- What it does: presses the end of a thin face strip onto a ledge at each end of a linear module, and covers the ends of the slots beside the strip.
- Datum: the middle of the ledge, which is 20 mm long.
- Ledge threads: two M3, 54 mm apart across the module.
- Strip: 77 mm wide, 2.28 mm thick, lying on the ledge.
- Side covers: edges 50.5 mm either side of the middle, their faces level with the strip.
- A table slides 1 mm above the strip. At its furthest it stops 32 mm from the module's end, where the ledge begins.
- Load: screw clamping only.
- Damp indoor air. 120 a year.

This is a flat bar with two holes, so it is laser cut from the same 2.28 mm 5052 sheet as the strip and anodised with it.

It is 98 mm wide where the strip is 77. The extra width bridges the open slot on each side and stops 1.5 mm short of the side covers. Lying on top of the strip, it stands higher than the table's underside, so it must stay out of the table's path. At 19 mm long it keeps within the ledge and leaves about 12 mm to the table at the end of travel.

Two 3.4 mm holes take the M3 screws. The corners are rounded to 1.5 mm.

CAD program (FreeCAD, mm):

```python
"""Strip clamp."""

import FreeCAD as App
import Part
from FreeCAD import Vector

CLEARANCE = {3: 3.4, 4: 4.5, 5: 5.5, 6: 6.6, 8: 9.0, 12: 13.5}

STRIP_T = 2.28
STRIP_SCREW_Y = 27
LEDGE_LENGTH = 20
STRIP_CLAMP_WIDTH = 98

length = LEDGE_LENGTH - 1
plate = Part.makeBox(length, STRIP_CLAMP_WIDTH, STRIP_T, Vector(-length / 2, -STRIP_CLAMP_WIDTH / 2, 0))
corners = [e for e in plate.Edges if abs(e.CenterOfMass.z - STRIP_T / 2) < 1e-6]
plate = plate.makeFillet(1.5, corners)

holes = [
    Part.makeCylinder(CLEARANCE[3] / 2, STRIP_T, Vector(0, y, 0))
    for y in (-STRIP_SCREW_Y, STRIP_SCREW_Y)
]

result = plate.cut(holes)
Part.show(result)
```
